If the shoulder of a sorting robot overruns its range, a lug inside the turning arm must run into something solid. Design that fixed stop, which stands on a steel flange round the shoulder axis. Heights count from the flange, and angles from the stop's middle. Four M5 cap screws are available on radius 66 mm, at ±15 and ±45 degrees, and two 6 mm dowels on radius 65 at ±30. A rubber pad, 14 mm wide and 16 high, stands against either side of the stop, with its root face at 9 degrees and radius 65. Each pad has a 4.1 mm neck and a 6.1 mm round tail, centred 4.5 mm behind that face. The lug sweeps the space from 9 to 25 mm high, and there is room from radius 55 to 72.5. The drive can press with 216 N m. Yearly need: 600.

At 65 mm radius, 216 N m is a push of 3.3 kN. I mill the block from C45 steel as an arc from radius 58 to 72 mm, as wide as the pads, with 0.5 mm of air on the outside.

A low foot reaches 51 degrees each way to take all four screws. It is 8 mm thick, so the lug passes 1 mm above it. The screw heads are sunk 5 mm and lie flush, because the pads stand over two of them.

The tooth in the middle rises to 24 mm, 1 mm under the ceiling. Its sides hold keyholes, 4 mm at the neck and 6 mm at the round, so the pads press in with 0.1 mm of squeeze and need no screws. With the push 8.5 mm above the foot, the slotted tooth sees about 45 MPa in bending.

The dowel holes are 0.02 mm under size for a press fit. Shared between two 6 mm pins, the push shears them at 59 MPa.

The model, in CadQuery:

```python
"""J1 stop block. An arc about the J1 axis, here on +y. Two dowels key it to the reducer's flange, and four of the flange's screws hold it down"""

import math
import cadquery as cq

CLEARANCE = {3: 3.4, 4: 4.5, 5: 5.5, 6: 6.6, 12: 13.5}
CAP_HEAD = {3: (5.5, 2.5), 4: (7, 3), 5: (8.5, 4), 6: (10, 5)}  # ISO 4762: head and key
PRESS = 0.01


class Holes:
    """Like holes of size d that enter at height face and end at height end."""

    def __init__(self, spots, d, face, end):
        self.spots = spots
        self.d = d
        self.face = face
        self.end = end


class Reducer:
    """A hollow strain-wave unit; z runs from the flange's cover side toward the output face."""

    def __init__(self, flange_bolts):
        self.flange_bolts = flange_bolts


def ring_of(count, d, start=0.0):
    """Spots on a bolt circle."""
    return [polar(d / 2, start + 360 * k / count) for k in range(count)]


def polar(r, angle):
    return r * math.cos(math.radians(angle)), r * math.sin(math.radians(angle))


def pairs(*spots):
    """Each spot and its mirror image."""
    return [(x, way * y) for x, y in spots for way in (1, -1)]


FLANGE_BOLTS = 12
REDUCER_32 = Reducer(132)
J1_Z = 165  # the reducer's underside
J1_FLANGE_TAPS = Holes(ring_of(FLANGE_BOLTS, REDUCER_32.flange_bolts, 15), 5, J1_Z, J1_Z - 15)
J1_STOP_R = 65
J1_PAD_W = 14
J1_PAD_T = 16
BLOCK_RADII, BLOCK_HALF, BLOCK_TOOTH, BLOCK_FOOT = (J1_STOP_R - J1_PAD_W / 2, J1_STOP_R + J1_PAD_W / 2), 51, 9, 8
BLOCK_H = BLOCK_FOOT + J1_PAD_T
BLOCK_SCREWS, BLOCK_SEAT = J1_FLANGE_TAPS.spots[4:8], BLOCK_FOOT - 5  # the four at the rear, with their heads flush, as the pads stand over two of them
DOWEL_D = 6
BLOCK_DOWELS = pairs(polar(J1_STOP_R, 150))
TAIL_D = 6
TAIL_NECK = 4
TAIL_REACH = 4.5


def sector(radii, half, middle=0.0):
    """The outline between two radii, half degrees to each side of middle."""
    inner, outer = ([polar(r, middle + way * half) for way in (-1, 0, 1)] for r in radii)
    return (
        cq.Workplane("XY")
        .moveTo(*outer[0])
        .threePointArc(outer[1], outer[2])
        .lineTo(*inner[2])
        .threePointArc(inner[1], inner[0])
        .close()
    )


def drilled(holes):
    """The cylinders that the holes take away."""
    return (
        cq.Workplane("XY", origin=(0, 0, holes.face))
        .pushPoints(holes.spots)
        .circle(holes.d / 2)
        .extrude(holes.end - holes.face)
    )


BLOCK_HOLES = Holes([(y, -x) for x, y in BLOCK_SCREWS], CLEARANCE[5], BLOCK_FOOT, 0)
BLOCK_SINKS = Holes(BLOCK_HOLES.spots, CAP_HEAD[5][0] + 0.5, BLOCK_FOOT, BLOCK_SEAT)
BLOCK_PINS = Holes([(y, -x) for x, y in BLOCK_DOWELS], DOWEL_D - 2 * PRESS, BLOCK_FOOT, 0)  # by an undersize dowel reamer


def pad_tail(grip=0.0):
    """The keyhole that holds a J1 pad, behind its root, which lies on +x."""
    return (
        cq.Workplane("XY")
        .moveTo(J1_STOP_R, -TAIL_REACH)
        .circle((TAIL_D + grip) / 2)
        .extrude(J1_PAD_T)
        .moveTo(J1_STOP_R, (1 - TAIL_REACH) / 2)
        .rect(TAIL_NECK + grip, TAIL_REACH + 1)
        .extrude(J1_PAD_T)
    )


stop = sector(BLOCK_RADII, BLOCK_HALF, 90).extrude(BLOCK_FOOT)
stop = stop.union(sector(BLOCK_RADII, BLOCK_TOOTH, 90).extrude(BLOCK_H))
keyhole = pad_tail().rotate((0, 0, 0), (0, 0, 1), 90 + BLOCK_TOOTH).translate((0, 0, BLOCK_FOOT))
stop = stop.cut(keyhole).cut(keyhole.mirror("YZ"))
for holes in (BLOCK_HOLES, BLOCK_SINKS, BLOCK_PINS):
    stop = stop.cut(drilled(holes))

result = stop
```
